Please design the hub that joins a bought polyurethane tread ring to the output flange of a drive gearbox. The tread has a 170 mm bore, is 50 mm wide and 200 mm across, and is bonded on. Datum is the gearbox flange face, 76 mm across. From it a 32 mm pilot stands out 8 mm, and six M8 threads, 18 mm deep, lie on a 56 mm circle. The tread starts level with that face. The wheel carries up to 3 kN on an indoor floor and passes 160 N m at peak, in both directions. It must come off from outside with the gearbox in place. Volume is 600 a year.

At 600 a year a casting pattern isn't needed: the hub is turned from continuously cast iron bar, which cuts freely and is sound enough to bond to.

The shape is a cup. A 12 mm web lies against the gearbox flange, and an 8 mm rim runs out from it under the full 50 mm of tread. The open side faces outward, so the six screws can be reached. The web is thicker than the 8 mm pilot, which therefore doesn't stand proud.

Peak torque puts 160 / (6 × 0.028) = 950 N on each screw. An M8 clamped at about 15 kN holds more than that by friction, so 9 mm clearance holes will do and the pilot does the centring. The outside is 169.94 mm, which leaves a thin, even gap for the adhesive. Chamfered edges lead the tread on.

CAD program (build123d, mm):

```python
"""Wheel hub."""

from math import acos, cos, radians, sin, tan
from build123d import *

CLEAR = {3: 3.4, 4: 4.5, 5: 5.5, 6: 6.6, 8: 9}  # clearance holes by thread
WHEEL_W = 50
HUB_D = 170
HUB_RIM = 8
HUB_WEB = 12
HUB_PILOT = 32
WHEEL_PCD = 56


def polar(r, angle):
    return r * cos(radians(angle)), r * sin(radians(angle))


def circle_of(pcd, count, start=0, centre=(0, 0)):
    return [(centre[0] + x, centre[1] + y) for x, y in (polar(pcd / 2, start + 360 * k / count) for k in range(count))]


def corner_arc(a, b, c, r):
    """Start, middle and end of the arc of radius r that rounds the corner a-b-c."""
    u, v = (a - b).normalized(), (c - b).normalized()
    half = acos(max(-1, min(1, u.dot(v)))) / 2
    return b + u * (r / tan(half)), b + (u + v).normalized() * (r / sin(half) - r), b + v * (r / tan(half))


def outline(points, plane=Plane.XY):
    """A sketch through corners (x, y) or (x, y, radius)."""
    spots, corners = [Vector(p[0], p[1]) for p in points], []
    for k, p in enumerate(points):
        r = p[2] if len(p) > 2 else 0
        corners.append(corner_arc(spots[k - 1], spots[k], spots[(k + 1) % len(spots)], r) if r else (spots[k],))
    edges = []
    for here, ahead in zip(corners, corners[1:] + corners[:1]):
        if len(here) == 3:
            edges.append(Edge.make_three_point_arc(*here))
        if (ahead[0] - here[-1]).length > 1e-6:
            edges.append(Edge.make_line(here[-1], ahead[0]))
    return plane * Face(Wire(edges))


def boss(d, amount, spots=((0, 0),), plane=Plane.XY, mode=Mode.ADD):
    extrude([plane * Pos(x, y) * Face(Wire.make_circle(d / 2)) for x, y in spots], amount, dir=plane.z_dir, mode=mode)


def holes(d, amount, spots=((0, 0),), plane=Plane.XY):
    boss(d, amount, spots, plane, Mode.SUBTRACT)


def turned(profile, mode=Mode.ADD):
    """Revolves (diameter, z) corners about z."""
    revolve(outline([(p[0] / 2, *p[1:]) for p in profile], Plane.XZ), Axis.Z, mode=mode)


HUB_OUT, HUB_IN = HUB_D - 0.06, HUB_D - 2 * HUB_RIM
WHEEL_HUB_PROFILE = [(HUB_PILOT, 1), (HUB_PILOT + 2, 0), (HUB_OUT - 2, 0), (HUB_OUT, 1), (HUB_OUT, WHEEL_W - 2), (HUB_OUT - 2, WHEEL_W), (HUB_IN + 2, WHEEL_W), (HUB_IN, WHEEL_W - 1), (HUB_IN, HUB_WEB + 3), (HUB_IN - 6, HUB_WEB), (HUB_PILOT, HUB_WEB)]
WHEEL_SCREWS = circle_of(WHEEL_PCD, 6)

with BuildPart() as p:
    turned(WHEEL_HUB_PROFILE)
    holes(CLEAR[8], HUB_WEB, WHEEL_SCREWS)

result = p.part
```
